The rails of a furnace's carriage track and lift table are levelled by screw feet, and each foot needs a threaded seat under its rail beam. The beam is a box section 100 mm wide with an 8 mm wall, its underside 115 mm above the floor; the foot has an upright M20 stud that ends 8 mm below the beam at the nominal setting, a base and hexagon that take up the lowest 32 mm, and a lock nut 16 mm high that is drawn up against the seat from below. A wheel standing right over a foot puts 20 kN on it, the height must adjust by a few millimetres both ways, and with ten feet a furnace and three furnaces a year, 30 seats are needed.

An 8 mm tube wall would hold only three turns of an M20 thread, so the thread gets a block of its own under the beam. It is S235 bright bar, sawn to 60 x 60 x 40 mm, drilled and tapped right through, and welded on.

At the nominal setting, 32 mm of stud is engaged, 1.6 times its diameter. The remaining 8 mm lets the beam be lowered by that much before the stud meets it. Raising the beam by 8 mm still leaves 24 mm engaged.

The load goes straight from the beam into the block's flat top, so the weld mainly keeps it in place. At 60 mm wide, the block stays on the flat of the beam's underside, with 4 mm left before the rounded corner on either side. Its underside is 75 mm above the floor: below the lock nut, 27 mm stays open above the foot's hexagon, and a spanner reaches both.

CAD program (build123d, mm):

```python
"""Foot boss."""

from build123d import *

FOOT_BOSS = (60, 60, 40)
LEVEL_STUD = 20
LOW = (Align.CENTER, Align.CENTER, Align.MIN)


def bores(d, z0, z1, points=((0, 0),)):
    with Locations(*[(*p, min(z0, z1)) for p in points]):
        Cylinder(d / 2, abs(z1 - z0), align=LOW, mode=Mode.SUBTRACT)


size = FOOT_BOSS
hole = LEVEL_STUD
holes = [(0, 0)]

with BuildPart() as piece:
    Box(*size, align=LOW)
    if holes:
        bores(hole, 0, size[2], holes)

result = piece.part
```
